An encoder rides on a motor's shaft end, and this piece must stop its body from turning while letting it follow the shaft's growth with heat and slight run-out; only the drag of the encoder's bearings loads it, and 6,000 are needed a year. Zero is the encoder's front screw face, with rearward positive: two M2.5 screws enter it 14 mm above and below the axis, an 18 mm hub stands 1.5 mm forward of it, and the encoder's body is 36.5 mm across. The motor offers two M3 threads 25.5 mm to the left and right, on bosses whose tops lie at 4.2 mm, in a dry enclosed space 31 mm to each side of the axis.

Stiff one way and soft another suggests flat strip. I blank the arm from 0.3 mm stainless spring steel 301 and then step its two ears.

A ring of 35 mm with a 21 mm bore lies on the encoder and clears the hub by 1.5 mm all round. The ears are 8 mm wide. Turning the encoder bends them across their width, and axial movement bends them through their thickness; in pure bending a flat strip is (8/0.3)² = 711 times as stiff the first way as the second. The arm itself falls far short of that ratio, since its ears are short and their steps let them twist, but it has only the drag of the bearings to hold.

Each ear steps back 4.5 mm to meet its boss. The upright leg stands 20 mm from the axis, 1.75 mm clear of the encoder, and gives way to run-out along the line of the ears. Up and down the arm is much stiffer, so the shaft's end has to run true. The ears end at 29 mm, within the space, and the bends have a 1.2 mm inside radius.

The model, in CadQuery:

```python
"""Torque arm. A thin ring on the encoder with two stepped ears: stiff in torsion, soft along the axis and along the line of the ears (x).

z points to the rear and y up; z = 0 is the ring's front face, 0.3 mm forward of the encoder's screw face.
REAR_AT and ARM_AT count from the motor's mounting face, ARM_BOSS_TOP from REAR_AT.
"""

import math
import cadquery as cq

FLANGE_T = 9
HOUSING_L = 57.5
REAR_AT = FLANGE_T + HOUSING_L
ARM_SPAN = 51
ARM_BOSS_TOP = 16
ARM_AT, ARM_T, ARM_D, ARM_BORE, ARM_W, ARM_LEG, ARM_BEND_R, ARM_TIP, ARM_TIP_R = 78, 0.3, 35, 21, 8, 20, 1.2, 29, 1
ARM_RISE = REAR_AT + ARM_BOSS_TOP - ARM_AT
ARM_HOLE = 3.2
ENCODER_HOLE = 2.7
ENCODER_SCREW_SPAN = 28


def polar(radius, degrees):
    return radius * math.cos(math.radians(degrees)), radius * math.sin(math.radians(degrees))


def bolt_circle(pcd, first, count=4):
    return [polar(pcd / 2, first + k * 360 / count) for k in range(count)]


ARM_SCREWS = bolt_circle(ARM_SPAN, 0, 2)
ENCODER_SCREWS = bolt_circle(ENCODER_SCREW_SPAN, 90, 2)
OUTER_R = ARM_BEND_R + ARM_T

ears = (
    cq.Workplane("XZ")
    .moveTo(0, 0)
    .lineTo(ARM_LEG - ARM_BEND_R, 0)
    .tangentArcPoint((OUTER_R, OUTER_R))
    .lineTo(ARM_LEG + ARM_T, ARM_RISE - ARM_BEND_R)
    .tangentArcPoint((ARM_BEND_R, ARM_BEND_R))
    .lineTo(ARM_TIP, ARM_RISE)
    .lineTo(ARM_TIP, ARM_RISE + ARM_T)
    .lineTo(ARM_LEG + OUTER_R, ARM_RISE + ARM_T)
    .tangentArcPoint((-OUTER_R, -OUTER_R))
    .lineTo(ARM_LEG, OUTER_R)
    .tangentArcPoint((-ARM_BEND_R, -ARM_BEND_R))
    .lineTo(0, ARM_T)
    .close()
    .extrude(ARM_W / 2, both=True)
    .mirror("YZ", union=True)
    .edges("|Z and (<X or >X)")
    .fillet(ARM_TIP_R)
)

ring = cq.Workplane("XY").circle(ARM_D / 2).extrude(ARM_T)

holes = (
    cq.Workplane("XY")
    .circle(ARM_BORE / 2)
    .pushPoints(ARM_SCREWS)
    .circle(ARM_HOLE / 2)
    .pushPoints(ENCODER_SCREWS)
    .circle(ENCODER_HOLE / 2)
    .extrude(ARM_RISE + 2 * ARM_T, both=True)
)

result = ears.union(ring).cut(holes)
```
